A mecanum wheel rolls on twelve small rollers, and this part is the surface that touches the floor. Four wheels make 48 a robot, 24,000 a year.

Datum: the roller's middle, on its own axis. That axis lies 43 mm from the wheel's, at 45° to it, and the twelve together must trace a circle of 50.8 mm radius.

Inside is a glass-filled nylon core, 11.1 mm across at its ends (±16.3 mm) and 11.7 mm in the middle. A bearing 9.525 mm across stands out of each end, its outer ring to ±17.1 mm and its slimmer inner ring to ±17.5 mm. Steel tabs face the roller at ±17.7 mm, and it can float 0.2 mm either way.

One roller may carry 142 N. It is scrubbed sideways whenever the robot turns, on dusty hall floors, and it mustn't peel off or mark them.

Grip, wear and a lasting bond point to TPU moulded straight over the core, which at 24,000 a year also saves a gluing job. The core stays in the mould and keeps the tread from shrinking out of shape.

The outside is a barrel that follows the wheel's circle: 50.8 − 43 = 7.8 radius in the middle, falling to 6.25 at the ends. It is 34.2 long, as far as the bearings' outer rings reach, so each roller takes over almost where the last leaves off, and the tabs still clear by at least 0.4.

Scrubbing attacks the ends, where a bond line would start to peel. So a 0.8 lip wraps round each end of the core, down to a 9.9 bore that clears the bearing, and no bond line meets the floor.

The price is thickness: about 2 mm of tread in the middle but only 0.8 over the core's ends, where it will wear through first.

The model, in CadQuery:

```python
"""Roller tread. The barrel follows the wheel's circle. A lip wraps each end of the core, so that no bond line meets the floor and the tread can't be scrubbed off."""

from math import radians, tan
import cadquery as cq

INCH = 25.4
LEAD_IN = 0.3
DRAFT = 1
WHEEL_R = 2 * INCH
ROLLER_CIRCLE_R = 43
ROLLER_LENGTH, ROLLER_R, ROLLER_END_R = 34.2, WHEEL_R - ROLLER_CIRCLE_R, 6.25
TREAD_LIP, TREAD_LIP_BORE, TREAD_EDGE_R = 0.8, 9.9, 0.4
CORE_LENGTH = ROLLER_LENGTH - 2 * TREAD_LIP
CORE_END_D = 11.1
CORE_MIDDLE_R = CORE_END_D / 2 + CORE_LENGTH / 2 * tan(radians(DRAFT))

half, core, lip = ROLLER_LENGTH / 2, CORE_LENGTH / 2, TREAD_LIP_BORE / 2
profile = (
    cq.Sketch()
    .arc((ROLLER_END_R, -half), (ROLLER_R, 0), (ROLLER_END_R, half))
    .segment((lip + LEAD_IN, half))
    .segment((lip, core))
    .segment((CORE_END_D / 2, core))
    .segment((CORE_MIDDLE_R, 0))
    .segment((CORE_END_D / 2, -core))
    .segment((lip, -core))
    .segment((lip + LEAD_IN, -half))
    .close()
    .assemble()
    .vertices(">X")
    .fillet(TREAD_EDGE_R)
)
tread = cq.Workplane("XZ").placeSketch(profile).revolve(360, (0, 0, 0), (0, 1, 0))

result = tread
```
